On top of a lifting rod sits a box-shaped saddle, which carries a journal beside the rod. Its top plate is wanted, two a year.

Datum: the rod's axis, x toward the outer end.

- The saddle's walls are 560 × 250 outside, from x = −445 to 115, 10 thick and 110 high. The plate closes them and is welded on.
- A V trough lies between the walls from x = −445 to −135. Its edges are 144 apart and weld to the plate; the journal must drop in from above.
- Load: 49 kN down in the trough at x = −290.
- A boss, 150 across, welds under the plate. The rod's 100 mm end slides into it with a close fit, and comes to rest against the plate.
- Keep within 280 mm of width.

The journal hangs beside the rod, so this plate is the tension flange of a short cantilever. The trough cuts away its middle, and two arms of 58 mm remain.

At the trough's end the moment is 49 kN × 0.155 m = 7.6 kN m. With about 90 mm between the plate and the compressed lower part of the walls, the arms pull with 84 kN. Over 2 × 58 × 15 mm² that is 48 MPa. I use 15 mm S355.

The plate is laser-cut to 570 × 260, which leaves 5 mm outside the walls for a fillet weld. The slot is 144 wide and open at the inner end, so the trough's edges meet it.

A 12 mm hole over the rod lets the air out as the close-fitting end goes in.

The model, in CadQuery:

```python
"""Saddle top. The rod's axis stands at x = ROD_X, y = 0, and z = 0 is the plate's underside."""

import cadquery as cq

VENT_D = 12  # air hole over the rod
COL_X0 = 2130
COL_W = 560
COL_D = 250
COL_X1 = COL_X0 + COL_W
COL_LIP = 5
ROD_X = 2575
SADDLE_TOP_T = 15
TROUGH_L = 310
TROUGH_HALF = 72


def span(u0, u1, v0, v1):
    """A rectangular plate between two corners."""
    return cq.Workplane("XY").box(u1 - u0, v1 - v0, SADDLE_TOP_T, centered=False).translate((u0, v0, 0))


def column_plan():
    return span(COL_X0 - COL_LIP, COL_X1 + COL_LIP, -COL_D / 2 - COL_LIP, COL_D / 2 + COL_LIP)


result = (
    column_plan()
    .cut(span(COL_X0 - COL_LIP, COL_X0 + TROUGH_L, -TROUGH_HALF, TROUGH_HALF))
    # lets the air out of the boss as the spigot enters
    .cut(cq.Workplane("XY").center(ROD_X, 0).circle(VENT_D / 2).extrude(SADDLE_TOP_T))
)
```
